Inside a robot's base, the cable bundle must be gripped where it comes in from the connector panel. Sizes are from the midpoint between two M6 threads, 48 mm apart, in an upright face that looks at the panel.
- The grip is a bought two-part clamp, 71 wide, 30 deep and 58 high, with two M6 bolts 52 mm apart. It hangs with its top 34 mm below the threads and its middle 88 mm behind the face, away from the panel.
- Behind the face, the ceiling is 19 mm below the threads. The bracket's leg and the ends of the clamp's bolts must stay under it.
- The clamp is closed on a bench. Bracket and clamp then go in and out together through the panel's opening, 240 wide and 114 high, while the robot stays bolted down.
- The bundle pulls with up to 100 N in any direction.
- Supply 1,500 a year.

The opening decides the shape. Clamp and bracket must pass a height of 114 mm, so I keep the foot short: it rises only 16 mm above the screws. With 34 mm down to the clamp and the clamp's own 58 mm, the whole is 108 mm high.

The bracket is an L from 5 mm S235, 76 mm wide, with one bend. The foot lies against the face, so its two screws point at the opening and a long key reaches them. The other leg runs back under the ceiling for 106 mm, and the clamp hangs from it on bolts through two 7 mm holes.

A pull of 100 N at 88 mm bends the leg by 8.8 N m. At the bend that is 8,800/317 = 28 MPa, so the sheet is chosen for stiffness more than strength. It is laser cut, bent and powder coated.

The part in CadQuery (millimetres):

```python
"""Clamp bracket. The origin is the midpoint between the two threads, on the face; x points down and z toward the panel."""

import cadquery as cq

SIDES = (-1, 1)
CLEAR = {4: 4.5, 6: 6.6, 8: 9, 10: 11, 12: 13.5, 16: 17.5, 20: 22}
SHEET_CORNER = 5
CLAMP_PITCH = 52
CLAMP_HOLE = 7
BASE_CLAMP_SPOT = 88

thickness = 5
start, bend, end = -16, 29, -106  # the underside runs along x from start to bend, then down z to end
width = 76
inner = thickness  # bend radii
outer = inner + thickness

# Sheet bent square along y
part = (
    cq.Workplane("XZ")
    .moveTo(start, 0)
    .lineTo(bend - inner, 0)
    .radiusArc((bend, -inner), inner)
    .lineTo(bend, end)
    .lineTo(bend + thickness, end)
    .lineTo(bend + thickness, thickness - outer)
    .radiusArc((bend + thickness - outer, thickness), -outer)
    .lineTo(start, thickness)
    .close()
    .extrude(width / 2, both=True)
    .edges("(|Z and <X) or (|X and <Z)")
    .fillet(SHEET_CORNER)
)

screw_holes = (
    cq.Workplane("XY", origin=(start + 16, 0, -1))
    .pushPoints([(0, 24 * side) for side in SIDES])
    .circle(CLEAR[6] / 2)
    .extrude(thickness + 2)
)
clamp_holes = (
    cq.Workplane("YZ", origin=(bend - 1, 0, 0))
    .pushPoints([(side * CLAMP_PITCH / 2, -BASE_CLAMP_SPOT) for side in SIDES])
    .circle(CLAMP_HOLE / 2)
    .extrude(thickness + 2)
)

result = part.cut(screw_holes).cut(clamp_holes)
```
